Loose needles and a roller sit on each end of a clamp's cross pin. Something has to keep them there for the clamp's life, without touching the housing. Distances run along the pin from its middle.
- Pin: shoulder at 11.8 mm, then a seat of 4.015 ±0.004 mm diameter up to the pin's end at 13.0 mm. The seat's last 0.4 mm tapers.
- Roller: outer end at 11.7 mm, 11 mm outside, 8 mm bore; the needles fill the space between 6 and 8 mm diameter.
- Housing: groove floor at 13.4 mm; groove walls just outside the roller's tread.
- Load: only the light end thrust of roller and needles, with slow turning, in grease.
- Two per clamp, so 2,400 a year.

A plain ring does this job. Its 4 mm bore is pressed on the 4.015 mm seat until it meets the shoulder, so the shoulder sets the roller's end play and not the fitter.

The outside is 10 mm. That covers the whole needle ring and 1 mm of the roller's end face, yet stays 0.5 mm inside the tread, so it cannot rub on the groove's walls. A thickness of 1.2 mm ends flush with the pin and leaves 0.4 mm to the groove's floor.

Needle ends would wear into soft metal, so the ring is 100Cr6, turned from bar, hardened, and ground on both faces and in the bore. The bore is held to 4 ±0.004 mm, so that it is always 0.007 to 0.023 mm smaller than the seat; a general tolerance of ±0.05 mm could leave the ring loose.

The model, in CadQuery:

```python
"""Roller retainer. The face at z = 0 meets the pin's shoulder, 11.8 mm from the pin's middle; z points outward along the pin."""

import cadquery as cq

RETAINER_D, RETAINER_BORE, RETAINER_T = 10, 4, 1.2  # keeps roller and needles on the pin

result = (
    cq.Workplane("XY")
    .circle(RETAINER_D / 2)
    .circle(RETAINER_BORE / 2)
    .extrude(RETAINER_T)
)
```
